- Links two cradle pins to one switch and one return spring.
- Datum: pivot axis, x along it, y forward, z up, handset down.
- Bearings: 2 mm ribs centred at x ±14.6, with slots for a 4 mm pin, open below until a bracket closes them.
- Cradle pins: flat feet, 8.5 mm across, at x ±31, y 24, z +2. They rise 6 mm and can be pushed down 1.2 mm.
- Switch button: x 0, y 8, top at z −2.5.
- Spring: x 0, y 17, upper end at z −1.2, bore 5.1 mm. It must find its place blind as the bracket goes on.
- Fixed stops: x ±12.7, y 18.4 to 20, tops at z −2.2.
- Loads: handset 1.4 N; a finger on one pin, 10 N.
- Must swing freely without grease.
- 20,000 a year.

Everything here pivots or rubs, so one acetal moulding carries all the contacts, parted through the axis of its pins.

A plate 26.4 mm wide, 24 mm long and 2.4 mm thick fits between the bearing ribs with 0.4 mm a side. Its underside at z −1.2 meets the spring, and clears the stops by 1 mm, which is the 1.2 mm allowed at the cradle pins.

The pivot is a 4 mm bar that reaches 1 mm past each rib. A second 4 mm bar, 70 mm long, lies under both cradle pins. Being round, it keeps a clean line of contact as the lever swings. It overhangs the plate by 17.8 mm to the pin, so 10 N gives 178/6.3 = 28 MPa, about half of acetal's yield.

A small ball end presses the switch. A pointed, cross-shaped peg, 3 mm long, slips into the spring's bore by itself.

The part in FreeCAD (millimetres):

```python
"""Hook lever, about the middle of its pivot axis. Here y points backward, so the cradle pins lie at y -24."""

from math import radians, tan

import FreeCAD as App
import Part
from FreeCAD import Vector

WALL = 2.4
CRADLE_X = 31
LEVER_L, LEVER_W, ROD_D, SWITCH_ARM, SPRING_ARM, PIP = 24, 26.4, 4, 8, 17, 2.5
SPRING_D = 5.8


def peg(d, root, tip, taper=0.6):
    """A drafted pin, boss or hole along z, d across at its tip."""
    h = abs(tip - root)
    return Part.makeCone(
        d / 2 + h * tan(radians(taper)), d / 2, h, Vector(0, 0, root), Vector(0, 0, tip - root)
    )


def rect(w, l, z):
    """A centred w x l rectangle at height z."""
    x, y = w / 2, l / 2
    return Part.makePolygon(
        [Vector(-x, -y, z), Vector(x, -y, z), Vector(x, y, z), Vector(-x, y, z), Vector(-x, -y, z)]
    )


def pad(w, l, root, tip, taper=1):
    """A drafted block or pocket along z, w x l at its tip."""
    grow = abs(tip - root) * tan(radians(taper))
    return Part.makeLoft([rect(w + 2 * grow, l + 2 * grow, root), rect(w, l, tip)], True, True)


def rod(d, x0, x1):
    """A pin along x with rounded ends."""
    pin = Part.makeCylinder(d / 2, x1 - x0, Vector(x0, 0, 0), Vector(1, 0, 0))
    return pin.makeFillet(0.8, [e for e in pin.Edges if isinstance(e.Curve, Part.Circle)])


def spring_peg(root, tip):
    """A pointed, cross-shaped peg that finds the return spring's end."""
    cross = pad(SPRING_D, 1.2, root, tip).fuse(pad(1.2, SPRING_D, root, tip)).removeSplitter()
    return peg(2.4, root, tip, 22).common(cross)


plate = Part.makeBox(LEVER_W, LEVER_L, WALL, Vector(-LEVER_W / 2, -LEVER_L, -WALL / 2))
lever = (
    plate.fuse(rod(ROD_D, -LEVER_W / 2 - 3.4, LEVER_W / 2 + 3.4))
    .fuse(rod(ROD_D, -CRADLE_X - 4, CRADLE_X + 4).translated(Vector(0, -LEVER_L, 0)))
    .fuse(spring_peg(-WALL / 2, -WALL / 2 - 3).translated(Vector(0, -SPRING_ARM, 0)))
    .fuse(Part.makeSphere(1.5, Vector(0, -SWITCH_ARM, 1.5 - PIP)))
    .removeSplitter()
)

result = lever
Part.show(result)
```
